This cover closes the nose of a cleaning robot, 300 a year. Datum: the floor under the drive axle, y forward. It continues a tank that ends at y = 500, about 610 mm wide at z = 600, and must stay behind y = 835. Below it, the top of a skirt lies at z = 270. M6 fixings wait at (±300, 581, 297) and (0, 780, 776). A top deck overhangs its upper edge within 200 mm of (0, 517), and the cover has to slide out forwards from under it. Behind it a lidar scans at z = 326, and two drop sensors look out and down at (±185, 733, 327); cameras of 90 x 25 mm look out at z = 486 (30 degrees down), 590 and 840 (9 degrees up), and a 30 mm key switch sits at z = 660. Cooling air, 20 m³/h, enters on the left at y = 568, z = 480 and leaves at z = 807; no finger may get in. It sees splashes and light knocks.

A large shell at 300 a year suits vacuum forming: one simple tool, and ABS takes knocks well. The wall is 3.3 mm. The shell narrows towards the nose and its roof falls forward by 4 degrees, so it comes off the tool along y without undercuts.

It starts at y = 503, 3 mm clear of the tank, and its lower edge is at z = 275, 5 mm above the skirt. A notch of 199 mm radius in the roof lets it slide out from under the deck, and three 6.6 mm holes take the screws.

The lidar gets a slot of 440 x 36 mm for a wide view, and the drop sensors look out through it too. The camera windows are 100 mm wide and grow taller where the camera is tilted. A 36 mm hole clears the key switch. Each air grille is 91 holes of 5 mm, in a hexagon at 7 mm pitch that fits a 76 mm circle. In that circle 19 holes of 12 mm would pass the air at 2.6 m/s and stop most adult fingers, but a slim one or a child's might still pass; 5 mm keeps those out too. The 91 holes' 17.9 cm² pass the air at 3.1 m/s. Openings are routed and the grilles drilled in a jig.

The model, in CadQuery:

```python
"""Front cover."""

import math
import cadquery as cq

SIDES = (-1, 1)
X, Y, Z = cq.Vector(1, 0, 0), cq.Vector(0, 1, 0), cq.Vector(0, 0, 1)


def sin(degrees):
    return math.sin(math.radians(degrees))


def cos(degrees):
    return math.cos(math.radians(degrees))


def tan(degrees):
    return math.tan(math.radians(degrees))


def seat(at, axis, across):
    """A place whose z runs along axis: out of the head, for a screw."""
    return cq.Location(cq.Plane(at, across, axis))


def honeycomb(pitch, rings):
    """A hexagon of places: one in the middle, and so many rings round it."""
    span = range(-rings, rings + 1)
    return [(pitch * (i + j / 2), pitch * j * cos(30)) for i in span for j in span if abs(i + j) <= rings]


def radial(centre_y, radius, bearing, z, lean=0):
    """A place on an upright round wall, facing out. Bearing 0 is straight behind, 90 to the right."""
    out = cq.Vector(sin(bearing), -cos(bearing), 0)
    return seat(cq.Vector(0, centre_y, z) + out * radius, out * cos(lean) + Z * sin(lean), Z.cross(out))


SIDE_CENTRE, SIDE_SWEEP = 3500, 8
NOSE_Y = SIDE_CENTRE * tan(SIDE_SWEEP)
NOSE_LESS = SIDE_CENTRE / cos(SIDE_SWEEP) - SIDE_CENTRE
CORE_R = 100
BASE_Z, SEAM_Z, RIM_Z = 275, 600, 972
BASE_R = 350
SEAM_R = 337
BELLY_R, SHOULDER_R = 1100, 250  # the two arcs of the upper body's flank
SEAM_LEAN, SHOULDER_LEAN = 1, 15
TILT = 4  # the upper body and the top deck lean forward; their sizes hold in this frame
TOP = cq.Location((0, 0, SEAM_Z), (1, 0, 0), -TILT) * cq.Location((0, 0, -SEAM_Z))
BELLY_CENTRE = (SEAM_R - BELLY_R * cos(SEAM_LEAN), SEAM_Z - BELLY_R * sin(SEAM_LEAN))


def belly(z):
    """Radius and lean of the upper body at a height."""
    lean = math.degrees(math.asin((z - BELLY_CENTRE[1]) / BELLY_R))
    return BELLY_CENTRE[0] + BELLY_R * cos(lean), lean


TANK_FRONT = 500
TANK_EDGE = 8
SKIN = 3  # depth of the cover's inside below the body's nominal face; its wall is COVER_T
BUFFER_H = 20
COVER_GAP, COVER_T = 3, 3.3
COVER_NOTCH, COVER_NOTCH_R = TOP * cq.Location((0, NOSE_Y, RIM_Z)), 199  # lets the cover slide out from under the top deck
BOX_Y = 515
BOX_W = 400
MAST_FOOT_Y = 672
MAST_Y = 771
MAST_KNEE_Z = 350
CAMERA_DIP = 30
COVER_POST_Z = 830
COVER_SCREW = TOP * radial(NOSE_Y, belly(COVER_POST_Z)[0] - NOSE_LESS, 180, COVER_POST_Z, belly(COVER_POST_Z)[1])
COVER_POST = COVER_SCREW * cq.Location((0, 0, -SKIN - BUFFER_H))
CAMERAS = [
    seat((0, MAST_FOOT_Y, MAST_KNEE_Z), Y * cos(CAMERA_DIP) - Z * sin(CAMERA_DIP), X * -1) * cq.Location((0, 170, 0)),
    seat((0, MAST_Y, 590), Y, X * -1),
    COVER_POST * cq.Location((0, 65, 0)),
]
CAMERA_SIZE = (90, 25, 22)
KEY_SWITCH_Z = 660
COVER_FLARE = 3.7
COVER_FEET = [
    TOP * radial(NOSE_Y, SEAM_R - NOSE_LESS + 262 * tan(COVER_FLARE), 180 + s * 70, SEAM_Z - 262, COVER_FLARE)
    for s in SIDES
]
LIDAR_SLOT = (440, 36, 326)

VENT_Y, INLET_Z, COMPUTER_Z = BOX_Y + 53, 480, 807
VENTS = [seat((-BOX_W / 2, VENT_Y, z), X * -1, Y * -1) for z in (INLET_Z, COMPUTER_Z)]
GRILLE_HOLE, GRILLE_PITCH, GRILLE_RINGS, GRILLE_DEPTH = 5, 7, 5, 40  # the holes keep out a child's finger too
GRILLES = [vent * cq.Location((0, 0, out)) for vent, out in zip(VENTS, (110, 80))]


def drill(place, d, depth, above=0, pattern=((0, 0),)):
    """What a drill takes away, down the place's z."""
    return (
        cq.Workplane(cq.Plane(place))
        .workplane(offset=above)
        .pushPoints(list(pattern))
        .circle(d / 2)
        .extrude(-(depth + above))
    )


def flank(inset):
    """Points up the flank of the upper body, from its foot over the rounded edge to the flat top."""

    def on_arc(centre, radius, lean):
        return centre[0] + radius * cos(lean), centre[1] + radius * sin(lean)

    shoulder_centre = on_arc(BELLY_CENTRE, BELLY_R - SHOULDER_R, SHOULDER_LEAN)
    edge_z = RIM_Z - 1 - TANK_EDGE
    edge_lean = math.degrees(math.asin((edge_z - shoulder_centre[1]) / (SHOULDER_R - TANK_EDGE)))
    edge_centre = on_arc(shoulder_centre, SHOULDER_R - TANK_EDGE, edge_lean)
    return [
        (SEAM_R + 350 * tan(COVER_FLARE) - inset, SEAM_Z - 350),
        on_arc(BELLY_CENTRE, BELLY_R - inset, SEAM_LEAN),
        on_arc(BELLY_CENTRE, BELLY_R - inset, (SEAM_LEAN + SHOULDER_LEAN) / 2),
        on_arc(BELLY_CENTRE, BELLY_R - inset, SHOULDER_LEAN),
        on_arc(shoulder_centre, SHOULDER_R - inset, (SHOULDER_LEAN + edge_lean) / 2),
        on_arc(shoulder_centre, SHOULDER_R - inset, edge_lean),
        on_arc(edge_centre, TANK_EDGE - inset, (edge_lean + 90) / 2),
        on_arc(edge_centre, TANK_EDGE - inset, 90),
    ]


def wall(plane):
    """Half section of the cover's wall."""
    o, i = flank(SKIN - COVER_T), flank(SKIN)[::-1]
    return (
        cq.Workplane(plane)
        .moveTo(*o[0])
        .lineTo(*o[1])
        .threePointArc(o[2], o[3])
        .threePointArc(o[4], o[5])
        .threePointArc(o[6], o[7])
        .lineTo(CORE_R, o[7][1])
        .lineTo(CORE_R, i[0][1])
        .lineTo(*i[0])
        .threePointArc(i[1], i[2])
        .threePointArc(i[3], i[4])
        .threePointArc(i[5], i[6])
        .lineTo(*i[7])
        .close()
    )


def cover_body():
    """The half section carried round the front of the body's plan."""
    side = wall("XZ").revolve(SIDE_SWEEP, (-SIDE_CENTRE, 0), (-SIDE_CENTRE, 1))
    out = cq.Vector(cos(SIDE_SWEEP), sin(SIDE_SWEEP), 0)
    nose = wall(cq.Plane(Y * NOSE_Y - out * NOSE_LESS, out, out.cross(Z))).revolve(
        180 - 2 * SIDE_SWEEP, (NOSE_LESS, 0), (NOSE_LESS, 1)
    )
    body = nose.union(side).union(side.mirror("YZ"))
    return cq.Workplane(obj=body.val().moved(TOP))


def cover_openings():
    """Seen from behind: lidar slot, camera windows and the hole for the key"""
    depth = -2 * TANK_FRONT
    openings = [
        cq.Workplane("XZ", origin=(0, 0, LIDAR_SLOT[2])).slot2D(*LIDAR_SLOT[:2]).extrude(depth),
        cq.Workplane("XZ", origin=(0, 0, KEY_SWITCH_Z)).circle(18).extrude(depth),
    ]
    for camera in CAMERAS:
        lens = cq.Plane(camera * cq.Location((0, 0, CAMERA_SIZE[2])))
        window = (
            cq.Sketch()
            .rect(CAMERA_SIZE[0] + 10, CAMERA_SIZE[1] + 10 + 20 * abs(lens.zDir.z))
            .vertices()
            .fillet(10)
        )
        z = lens.origin.z + 10 * min(lens.zDir.z, 0)
        openings.append(cq.Workplane("XZ", origin=(0, 0, z)).placeSketch(window).extrude(depth))
    return openings


cover = cover_body().intersect(
    cq.Workplane("XY", origin=(0, TANK_FRONT + COVER_GAP, BASE_Z)).box(
        2 * BASE_R, BASE_R, RIM_Z - BASE_Z, centered=(True, False, False)
    )
)
for opening in cover_openings():
    cover = cover.cut(opening)
cover = cover.cut(drill(COVER_NOTCH, 2 * COVER_NOTCH_R, 3 * SKIN))
for place in COVER_FEET + [COVER_SCREW]:
    cover = cover.cut(drill(place, 6.6, 2 * SKIN, 1))
for grille in GRILLES:
    cover = cover.cut(drill(grille, GRILLE_HOLE, GRILLE_DEPTH, pattern=honeycomb(GRILLE_PITCH, GRILLE_RINGS)))

# Cutting so many small holes can leave a few of their discs behind as loose solids; the cover is the largest
result = cq.Workplane(obj=max(cover.solids().vals(), key=lambda solid: solid.Volume()))
```
